- Roof over the mains compartment of a lab robot, under a deck where liquid gets spilt. Spills must run off away from mains parts and sockets.
- Datum: left side frame's inner face, the compartment's front face, and the top edge of its wall.
- Compartment: 610 mm long. Its 2 mm wall stands 122 to 124 mm from the frame.
- Sockets on the wall's far side: 506 to 590 mm from the front, 17 to 67 mm below the edge. Nothing may drip there, nor over the front (buttons, fan) or the rear (mains inlet).
- Above: three 15 mm wide bars, 5 mm above the edge, centred 50, 111.5 and 436.5 mm from the front. Elsewhere at least 12 mm is free, with 31 mm at the front end and 35 mm at the rear end.
- Frame: it begins 37 mm from the front; before that, this side is open. It has a service opening 177 to 567 mm from the front, 29 to 165 mm below the edge. M4 screws come through it 132, 342 and 552 mm from the front, 12 mm below the edge. A 1.5 mm rubber strip seals here, squeezed to 1.2.
- Removable for service; 150 a year.

Liquid should leave this lid at one harmless edge only. I fold it from 2 mm aluminium 5052; it lies on the wall's top edge, 3 mm below the bars.

Along the free side, the first 440 mm or so turn down as a skirt. It hangs 9 mm below the wall's edge and 2 mm outside it, so spills drip clear of the wall. Behind the last bar the same side turns up 11 mm, because the sockets lie below. The front and rear edges turn up 29 mm and keep liquid off the buttons and the inlet.

On the frame side a 22 mm flange turns down, 1.2 mm from the frame, and squeezes the rubber strip. Three 5.4 mm holes take clinch nuts, so the screws can be driven from outside the frame.

The bars let the lid rise only 3 mm, but its frame-side flange hangs 20 mm below the wall's edge, inside the compartment. To take the lid out, what lies above it must come off first, with the cabinet's covers off. The back panel, which crosses 13 mm above the lid, goes up 20 mm, to clear the lid's rear upturn, and then out to the rear. The deck is then lifted 40 mm, to pass over the 30 mm high front bar, and drawn forward together with the two other bars, which are glued to it. The front bar goes last. The parked gantry then leaves 193 mm above the lid's upturns, and the lid needs 20. I ask the designers of the panel, deck and bars to hold them with nothing but screws and silicone that can be cut, or the lid is locked in. This is a long job, so everyday service goes through the 390 x 136 mm opening in the frame.

The corners keep small bend reliefs, about 4 mm square. The lid therefore sheds a spill; it would not hold standing liquid. By itself it would also leak into the compartment: the two reliefs on the frame side open inside it, and the first 37 mm of that side has no frame to seal against. So once the lid is screwed down, and before the bars go in, silicone fills the corners, right up to the frame at the rear, and a bead 5 mm high closes the top of that edge from the front upturn to the frame. Where the frame begins, the bead also fills the groove between lid and frame down to the rubber strip, or the groove would drain into the compartment. To take the lid off, this silicone must be cut, and laid anew afterwards.

The model, in CadQuery:

```python
"""Box lid, in the robot's coordinates: y runs to the rear and z up.

The frame's inner face lies at x = -434, the compartment's front face at y = 8 and the wall's top edge at z = 235.
"""

import math

import cadquery as cq

LEFT, RIGHT, FRONT, BACK, DOWN, UP = (-1, 0, 0), (1, 0, 0), (0, -1, 0), (0, 1, 0), (0, 0, -1), (0, 0, 1)
SIDES = (-1, 1)
CLINCH = {3: 4.2, 4: 5.4, 5: 6.4}  # holes for self-clinching nuts
DEPTH = 620
T, BEND = 2, 4  # sheet thickness and outside bend radius
INNER, PLATE = 434, 8
REAR = DEPTH - T
GRID_Y = 282
GLASS = (562, 322)
BAR_W = 15
LEDGE = 6
BAR_YS = (58, *[GRID_Y + s * (GLASS[1] / 2 - LEDGE + BAR_W / 2) for s in SIDES])
BOX_X = -312
BOX_Y = 8
BOX_TOP = 235
GASKET_GAP = 1.2
BOX_LID_HOLES = [(y, BOX_TOP - 12) for y in (140, 350, 560)]


def flange(start, end, inward, way, height, t=T):
    """A square bend of inside radius t and its flange, along the outside corner from start to end."""
    plane = cq.Plane(start, inward, cq.Vector(inward).cross(cq.Vector(way)))
    run = (cq.Vector(end) - cq.Vector(start)).dot(plane.zDir)
    outer = 2 * t - 2 * t * math.sqrt(0.5)
    inner = 2 * t - t * math.sqrt(0.5)
    return (
        cq.Workplane(plane)
        .moveTo(2 * t, 0)
        .threePointArc((outer, outer), (0, 2 * t))
        .lineTo(0, height)
        .lineTo(t, height)
        .lineTo(t, 2 * t)
        .threePointArc((inner, inner), (2 * t, t))
        .close()
        .extrude(run)
    )


left, right, top = GASKET_GAP - INNER, BOX_X + T + BEND, BOX_TOP + T
front, rear, lip = BOX_Y + BEND, REAR - BEND, BAR_YS[2] + 12

result = (
    cq.Workplane("XY", origin=(left + BEND, front, BOX_TOP))
    .box(right - left - 2 * BEND, rear - front, T, centered=False)
    .union(flange((left, front, top), (left, rear, top), RIGHT, DOWN, 22))
    .union(flange((right, front, top), (right, lip - BEND, top), LEFT, DOWN, 11))
    .union(flange((right, lip, BOX_TOP), (right, rear, BOX_TOP), LEFT, UP, 11))
)
for y, inward in ((BOX_Y, BACK), (REAR, FRONT)):  # silicone fills the corners once the lid is screwed down
    result = result.union(flange((left + BEND, y, BOX_TOP), (right - BEND, y, BOX_TOP), inward, UP, 29))

holes = (
    cq.Workplane("YZ", origin=(left + T, 0, 0))
    .pushPoints(BOX_LID_HOLES)
    .circle(CLINCH[4] / 2)
    .extrude(-PLATE)
)
result = result.cut(holes)
```
